A hand lever's 14 mm steel shaft runs through a latch housing. It turns 30° either way and can be pulled 5 mm along its axis against a coil spring. We lack the piece between the rocker fixed on the shaft and the housing wall.

With the lever at rest, the rocker's face is 36.5 mm from the wall. The spring, 26 mm outside and 22 mm inside, pushes between wall and rocker with up to about 20 N. It needs a seat at the rocker end, leaving it 34.5 mm long at rest, and something to keep it off the shaft. The same piece must end the pull at 5 mm; allow 250 N from an impatient hand. There is no regular oiling, and damp gets in. One per lifter, 60 a year.

One flanged sleeve can seat the spring, guide it and stop the pull. Its length follows from the travel: 36.5 less 5 gives 31.5 mm, so its end meets the wall just as the pull is complete.

The flange matches the spring at 26 mm and is 2 mm thick, which leaves the spring its 34.5 mm. The sleeve is 20 mm outside, 1 mm clear of the coils all round, and the bore is 14.5 mm so that it slides on easily.

I choose acetal because it slides on steel without oil and does not rust. At the stop, 250 N on a ring of 20 by 14.5 mm is only 1.7 MPa. For 60 a year it is turned and drilled from rod.

CAD program (build123d, mm):

```python
"""Lever spacer. Seats and guides the gate spring, and ends the lever's pull."""

from build123d import *

BREAK = 0.5  # play of the bore on the shaft, in diameter
HUB_W = 80
PAWL_T = 12
SPACER_WALL = 3
LEVER_D = 14
LEVER_PULL = 5
GATE_SPRING_D = 26
GATE_SEAT_T = 2
ROCKER_Y = LEVER_PULL / 2
LEVER_SPACER_L = (HUB_W - PAWL_T) / 2 + ROCKER_Y - LEVER_PULL


def outline(corners):
    """A sketch through corners (x, y) or (x, y, radius)."""
    points = [c[:2] for c in corners]
    if sum(a[0] * b[1] - a[1] * b[0] for a, b in zip(points, points[1:] + points[:1])) < 0:
        points.reverse()
    with BuildSketch(mode=Mode.PRIVATE) as sketch:
        Polygon(*points, align=None)
        for x, y, radius in (c for c in corners if len(c) == 3):
            fillet(sketch.vertices().sort_by_distance((x, y, 0))[0], radius)
    return sketch.sketch


def turned(profile):
    """The half section of a round piece, from (diameter, z) or (diameter, z, radius)."""
    return Plane.XZ * outline([(c[0] / 2, *c[1:]) for c in profile])


LEVER_SPACER = [(LEVER_D + 2 * SPACER_WALL, LEVER_SPACER_L), (LEVER_D + 2 * SPACER_WALL, GATE_SEAT_T), (GATE_SPRING_D, GATE_SEAT_T), (GATE_SPRING_D, 0)]

with BuildPart() as part:
    revolve(turned([(0, LEVER_SPACER_L), *LEVER_SPACER, (0, 0)]))
    Hole((LEVER_D + BREAK) / 2)

result = part.part
```
